- 3,000 a year, for a robot joint whose motor drives a 100:1 reducer. The shaft carries the rotor at 3,000 rpm and 2 Nm, and it starts and stops all day.
- Datum: the front bearing's front face, z = 0, positive toward the brake.
- A Ø17 mm cable tube, which turns with the joint's output, runs through the middle. A 17 × 23 × 3 seal (z = −3 to 0) and a 17 × 23 × 4 bearing (z = 51.8 to 55.8) sit between tube and shaft.
- Wave generator: bore 26, ends at z = 0. Its four M3 screws on Ø32 reach z = 6.5. It must clamp the front bearing's inner ring.
- Front bearing: 40 × 52 × 7. Rear bearing: 30 × 42 × 7, from z = 33.8.
- Rotor: bore 51, z = 10.5 to 32.5.
- Brake disc: hub 4 mm thick, z = 43.5 to 47.5, hole Ø29 with two flats 26.45 apart; it must slide 0.5 mm each way.
- Encoder ring: bore 26, z = 48 to 59.3.

Behind a 100:1 reducer the shaft's inertia counts 10,000 times at the output, so I choose aluminium. 7075-T6 also gives the four M3 threads good strength. The shaft is turned, with a 20 mm bore that clears the cable tube by 1.5 mm.

The face behind the wave generator stands 0.15 mm back from the bearing's face. The screws therefore pull the wave generator onto the inner ring and clamp it against the Ø44.8 shoulder, not onto the shaft.

The rotor seat is Ø50.95, for a bonded joint, with a Ø54 collar as its stop. Seal and tube bearing sit in pockets at the two ends, each with a 1.5 mm wall.

Two flats, 26.4 mm apart and 5 mm high, drive the brake disc and let it slide. At 2 Nm each takes about 2,000 / (2 × 4) = 250 N on 5.9 × 4 mm, or 11 MPa on average.

The part in build123d (millimetres):

```python
"""Large motor shaft. The brief's datum, the front bearing's front face, lies at z = 58 here; z runs toward the brake, as in the brief."""

from dataclasses import dataclass
from types import SimpleNamespace
from build123d import *

WRIST_STEP = 102
SHOULDER_STEP = 140  # the upper arm runs this far beside the base axis
GAP = 0.5  # running gap between two links
FIT = 0.05
BOND = 0.05
LEAD_IN = 0.4
PITCH = {2: 0.4, 2.5: 0.45, 3: 0.5, 4: 0.7, 5: 0.8, 6: 1, 8: 1.25}
BALL_PLAY, CENTRING = 0.02, 0.01  # play of a ball bearing's bonded seat, and of the pilots that centre reducer and encoders
HEAD_FLAT = 0.5
SEAT_RUNOUT = 0.7  # a seat is this much wider than its band, which lies against the shoulder, clear of the next link
JOINT_SIZES = dict(
    size=("Large", "Small"),
    barrel_d=(115, 80), front=(69.5, 52.5), rear=(67, 48.5), step=(SHOULDER_STEP, WRIST_STEP),
    branch_d=(112, 78), blend=(8, 4), band_d=(114, 79), band_w=(10, 8),
    cap_t=(5, 4), cap_eye=(93, 64), cap_round=(2.5, 2), cap_pcd=(104, 71.4), cap_m=(2.5, 2), cap_screw=(10, 8),
    cap_wall=(2, 1.5), cap_skirt=(1.5, 1.2), band_t=(8.5, 8),
    wall=(4.5, 4), mouth_d=(109, 74), land_d=(92, 60), land_w=(15, 12), rim_d=(97, 65), rim_w=(10, 9),
    spigot_d=(88, 56), spigot_len=(13, 8.5), socket_len=(15.5, 12), link_n=(20, 8), link_m=(4, 3), link_screw=(10, 8), link_in=(6.5, 5), draw_screw=(6, 5),
    bored_len=(13.5, 12.5), throat_d=(84, 52),  # a housing's socket is bored this deep
    shoulder_t=(2, 1.5), dish_d=(60, 36), dish_z=(3, -1),
    seal=((70, 78, 5), (35, 42, 4)), cross=((60, 90, 13), (30, 55, 10)), cross_z=(8.5, 7),
    inner_shim=((60, 75), (30, 42)), outer_shim=((80, 90), (45, 55)),
    case_pcd=(100, 66), case_n=(12, 8), case_m=(4, 3), case_screw=(30, 22), head_z=(4, 3.5), seat_z=(25, 19.5),
    clamp_d=(68, 36), clamp_t=(6.5, 1.5), boss_in=(2.5, 1.5), gear_bore=(84, 51), web=(4.5, 5),
    cup_d=(63.5, 35.6), cup_len=(32, 24.5), boss_d=(40, 23), boss_t=(6, 4), bore=(20, 11),
    cup_pcd=(30, 17), cup_n=(8, 6), cup_m=(6, 4), cup_screw=(20, 12),
    spline_d=(85, 50), spline_w=(10, 6), spline_pcd=(75, 44), spline_n=(16, 8), spline_m=(4, 3), spline_screw=(12, 10),
    cam_pcd=(32, 19.5), cam_m=(3, 2), cam_screw=(16, 10), pilot_d=(26, 15), top_d=(26, 14),
    motor_case_d=(91.6, 58), stator=((85, 63, 18), (50, 35, 8)), coil=(5.5, 4), stator_rim=(2.2, 1.6), rotor_bore=(51, 26),
    front_ball=((40, 52, 7), (25, 32, 4)), rear_ball=((30, 42, 7), (17, 23, 4)), rear_boss=(3.2, 1.2), trough=((12, 2), (6, 1)),
    plate_d=(86, 53), plate_m=(2.5, 2), plate_screw=(8, 6), lead_slot=(10, 8), lead_r=(38, 22),
    brake_d=(70, 38), brake_h=(13, 9), ear_t=(3.5, 2.5), hub_d=(29, 16), hub_af=(26.4, 14.4), ring_d=(52, 34),
    pillar_r=(39, 23), pillar_len=(15, 12), pillar_m=(3, 2.5), pillar_af=(5.5, 4), spacer_len=(3, 3), board_screw=(10, 10),
    tube_d=(17, 9), tube_bore=(15, 6.5), tube_seal=((17, 23, 3), (9, 13, 3)), tube_ball=((17, 23, 4), (8, 12, 3.5)),
    tube_press=(0.034, 0.028),  # the upper limit of r6, in the output flange's H7 seat
    board_d=(94, 63), board_bore=(16, 8), grip_bore=(3.3, 2.8), notch_r=(38, 26), notch_w=((26, 7, 14, 8), (8, 6, 10, 7)),
    bus_angle=(0, -27), motor_plug=("MR30", "JST XH"), plug_r=(27, 20.5),
    rated=(140, 12), peak=(150, 28),  # N m; motor x ratio x 0.75 gives 142 and 18, and the reducers bear 140 and 14 on average
)
CAM_N = 4
LIP = 1
WASHER_T = 1.2
PILOT_LEN = 3
READER_T = 1.2
READER_GAP = 0.7
RETAINER_T = 0.5
CLAMP_GAP = 0.15
RING_HUB = 3


def joint_sizes(column):
    """One module's sizes, with the heights of its stack."""
    j = SimpleNamespace(**{name: pair[column] for name, pair in JOINT_SIZES.items()})
    j.branch = j.step - j.front - GAP
    j.cap_z = j.front + j.rear - j.cap_t
    j.seat_d = j.band_d - 2 * j.band_t
    j.socket_t = (j.seat_d - j.spigot_d) / 2
    j.band_z = -GAP - SEAT_RUNOUT - j.band_w
    j.link_z, j.key_z = -GAP - j.link_in, -GAP - j.band_w / 2
    j.link_grip = j.socket_t - HEAD_FLAT
    j.nose_z = -GAP - j.spigot_len
    j.flange_d = j.mouth_d - 0.6
    j.cup_z = j.cross_z + j.cross[2]
    j.boss_z = j.cup_z + j.clamp_t - j.boss_in
    j.motor_z = j.boss_z + j.cup_len
    j.spline_z = j.motor_z - j.spline_w
    j.cam_z = j.spline_z + 1
    j.web_z = j.spline_z - j.web
    j.neck_d, j.neck_z, j.neck_top = j.spline_d + 3, j.web_z - 1.5, j.spline_z + 2.5
    j.front_ball_z = j.motor_z + RETAINER_T
    j.front_ball_top = j.front_ball_z + j.front_ball[2]
    j.shaft_z = j.front_ball_z - PILOT_LEN
    j.floor_z = j.front_ball_top + LIP
    j.stack_z = j.floor_z - j.trough[1] + 1 + j.coil
    j.coil_top = j.stack_z + j.stator[2] + j.coil
    j.tie_z = j.coil_top - j.coil / 2
    j.plate_z = j.coil_top + 1
    j.rear_ball_z = j.plate_z - j.rear_boss
    j.washer_z = j.rear_ball_z + j.rear_ball[2]
    j.brake_z = j.washer_z + WASHER_T + LIP
    j.hub_top = j.brake_z + 5
    j.reader_z = j.brake_z + j.ear_t + j.pillar_len
    j.ring_top = j.reader_z - READER_GAP
    j.shaft_top = j.ring_top - 1.5
    j.tube_ball_z = j.shaft_top - 3.5 - j.tube_ball[2]
    j.ring_hub_d = j.tube_ball[0] + 2 * RING_HUB
    j.board_z = j.reader_z + READER_T + j.spacer_len  # a wrist board has 10.2 under its cap, for plugs that stand 8.8 high over their latches
    j.tube_z, j.tube_top = j.dish_z + 4, j.ring_top + RING_HUB
    return j


LARGE = joint_sizes(0)
UP = (Align.CENTER, Align.CENTER, Align.MIN)
FLIP = Rot(180, 0, 0)


def corners(profile):
    """A half section, given as (diameter, z) or (diameter, z, chamfer), as (radius, z) points."""
    points, out = [Vector(p[0] / 2, p[1]) for p in profile], []
    for k, point in enumerate(points):
        if len(profile[k]) == 2:
            out.append(point)
        else:
            out += [point + (other - point).normalized() * profile[k][2] for other in (points[k - 1], points[(k + 1) % len(points)])]
    return [(round(p.X, 4), round(p.Y, 4)) for p in out]


def half_section(profile, at=Location()):
    with BuildSketch(Plane(at * Plane.XZ.location)) as section:
        with BuildLine():
            Polyline(corners(profile), close=True)
        make_face()
    return section.sketch


def spaced(count, start=0):
    return [start + k * 360 / count for k in range(count)]


def axial(pcd, angles, z, down=False):
    """Places on a bolt circle; each looks up, or down."""
    return [Rot(0, 0, a) * Pos(pcd / 2, 0, z) * (FLIP if down else Location()) for a in angles]


@dataclass
class Holes:
    """Like holes. Each place lies on the surface and looks out of the work."""

    name: str
    places: list
    d: float
    depth: float  # of the full diameter, or of the thread
    tap: bool = False
    blind: bool = False
    ream: bool = False
    sink: float = 0  # diameter of a countersink
    seat: tuple = None  # diameter and depth of a counterbore
    fine: float = 0  # pitch, if not coarse
    tight: float = 0  # how far under size a pressed pin's hole is reamed
    cone: float = 0  # height of the drill's point, in diameters

    @property
    def pitch(self):
        return self.fine or PITCH[self.d]

    @property
    def drill(self):
        return round(self.d - (self.pitch if self.tap else 0.2 if self.ream else 0), 2)

    @property
    def drilled(self):
        """Depth of the drill's full diameter."""
        return self.depth + (2 * self.pitch if self.tap else 0.6)


def cut_holes(*patterns):
    for h in patterns:
        above = 0.2
        mouth = [(h.d, above)]
        if h.sink:
            mouth = [(h.sink + 2 * above, above), (h.d, (h.d - h.sink) / 2)]
        if h.seat:
            mouth = [(h.seat[0], above), (h.seat[0], -h.seat[1]), (h.d, -h.seat[1])]
        step = [(h.drill, -h.depth)] if h.drill < h.d else []
        end = [*step, (h.drill, -h.drilled), (0, -h.drilled - h.cone * h.drill)] if h.blind else [(0, -h.depth)]
        bit = Solid.revolve(half_section([(0, above), *mouth, (h.d, -h.depth), *end]).face(), 360, Axis.Z)
        with Locations(*h.places):
            add(bit, mode=Mode.SUBTRACT)


def cam_places(j, z):
    return axial(j.cam_pcd, spaced(CAM_N), z, down=True)


def ring_split(bearing):
    """The inner ring's outside and the outer ring's inside."""
    bore, d, _ = bearing
    return round(bore + (d - bore) * 0.4, 1), round(d - (d - bore) * 0.4, 1)


def motor_shaft_profile(j):
    pilot, top, face, rotor_z, rotor_top = j.pilot_d - CENTRING, j.top_d - CENTRING, j.front_ball_z + CLAMP_GAP, j.stack_z - 2, j.stack_z + j.stator[2] + 2.5
    front, rear, seat, collar, hub = j.front_ball[0], j.rear_ball[0] - BALL_PLAY, j.rotor_bore - BOND, j.rotor_bore + 3, j.hub_d - FIT
    front_stop, rear_stop, seal_top, pocket = ring_split(j.front_ball)[0], ring_split(j.rear_ball)[0], j.shaft_z + j.tube_seal[2], j.tube_ball[1] + BALL_PLAY
    return [(j.tube_seal[1], j.shaft_z, 0.3), (pilot, j.shaft_z, 0.3), (pilot, face), (front, face, 0.3), (front, j.front_ball_top), (front_stop, j.front_ball_top),
            (front_stop, rotor_z - 1.5), (collar, rotor_z - 1.5), (collar, rotor_z), (seat, rotor_z), (seat, rotor_top, LEAD_IN), (rear_stop, rotor_top),
            (rear_stop, j.rear_ball_z), (rear, j.rear_ball_z), (rear, j.washer_z), (hub, j.brake_z - 0.5), (hub, j.hub_top, 0.3), (top, j.hub_top),
            (top, j.shaft_top, 0.3), (pocket, j.shaft_top, 0.3), (pocket, j.tube_ball_z), (j.bore, j.tube_ball_z), (j.bore, seal_top), (j.tube_seal[1], seal_top)]


def motor_shaft_holes(j):
    return [Holes("wave generator screws", cam_places(j, j.front_ball_z), j.cam_m, j.cam_z + j.cam_screw + 0.8 - j.front_ball_z, tap=True, blind=True)]


j = LARGE

with BuildPart() as shaft:
    revolve(half_section(motor_shaft_profile(j)), Axis.Z)
    with Locations(*axial(j.hub_af + 4, (0, 180), j.brake_z)):  # two flats drive the brake disc
        Box(4, j.hub_d, j.hub_top - j.brake_z, align=UP, mode=Mode.SUBTRACT)
    cut_holes(*motor_shaft_holes(j))

result = shaft.part
```
